- Clamps an encoder hub on the end of a motor shaft, and carries the magnet that an angle sensor reads on the axis.
- Datum: the hub's floor, on which the screw bears. The floor is 1.5 mm thick, with a reamed 4 mm hole on the axis.
- The shaft's end lies 1.8 mm below the datum. Its M3 thread is 7.5 mm deep, and a 60° centre opens its first 1.5 mm.
- Magnet: disc 5 x 1.5 mm, magnetised across. It must sit true to the axis and keep its field.
- Room for head and driver: a 12 mm round pocket. Above it, the underside of the angle sensor's board lies 4.7 mm from the datum.
- Turns at up to 6000 rpm, up to 95 °C.
- 100,000 needed each year.

A plain screw floats in its hole, and the magnet would float with it. So a 3.96 mm neck, 1.2 mm long, centres this one in the reamed 4 mm hole with 0.04 mm of play.

The material is stainless 316, because a magnetic steel head would draw off the magnet's field. The screw is cold headed and its thread rolled, which suits 100,000 a year and needs no cutting.

- **Head:** a hexagon 7 mm across flats and 3 mm high. A socket drives it from outside, which leaves the middle free for the magnet and still fits the 12 mm pocket. Its top stays 1.7 mm below the sensor's board.
- **Magnet seat:** 5.1 mm wide and 1.5 mm deep, so the disc is glued in flush. It leaves 0.95 mm of wall at the flats and 1.5 mm of metal below.
- **Length:** 8 mm under the head. After 1.8 mm to the shaft and 1.5 mm of open centre, 4.7 mm of thread holds, about 1.6 diameters.

CAD program (build123d, mm):

```python
"""Hub screw. It bears on z = 0. Its neck centres it in the hub, and with it the magnet in its head."""

from build123d import *

HUB_NECK = (3.96, 1.2)
SENSE_MAGNET = (5, 1.5)  # gives 85 mT at the angle sensor
HUB_SCREW = (3, 0.5, 8, 7, 3)  # a hexagon head, 7 across flats, that holds the encoder's magnet
TOP = (Align.CENTER, Align.CENTER, Align.MAX)
MAGNET_SEAT = SENSE_MAGNET[0] + 0.1

d, pitch, length, flats, height = HUB_SCREW
with BuildPart() as screw:
    with BuildSketch():
        RegularPolygon(flats / 2, 6, major_radius=False)
    extrude(amount=height)
    Cylinder(HUB_NECK[0] / 2, HUB_NECK[1], align=TOP)
    chamfer(screw.edges().sort_by(Axis.Z)[0], pitch / 2)
    Cylinder(d / 2, length, align=TOP)
    with Locations((0, 0, height)):
        Cylinder(MAGNET_SEAT / 2, SENSE_MAGNET[1], align=TOP, mode=Mode.SUBTRACT)

result = screw.part
```
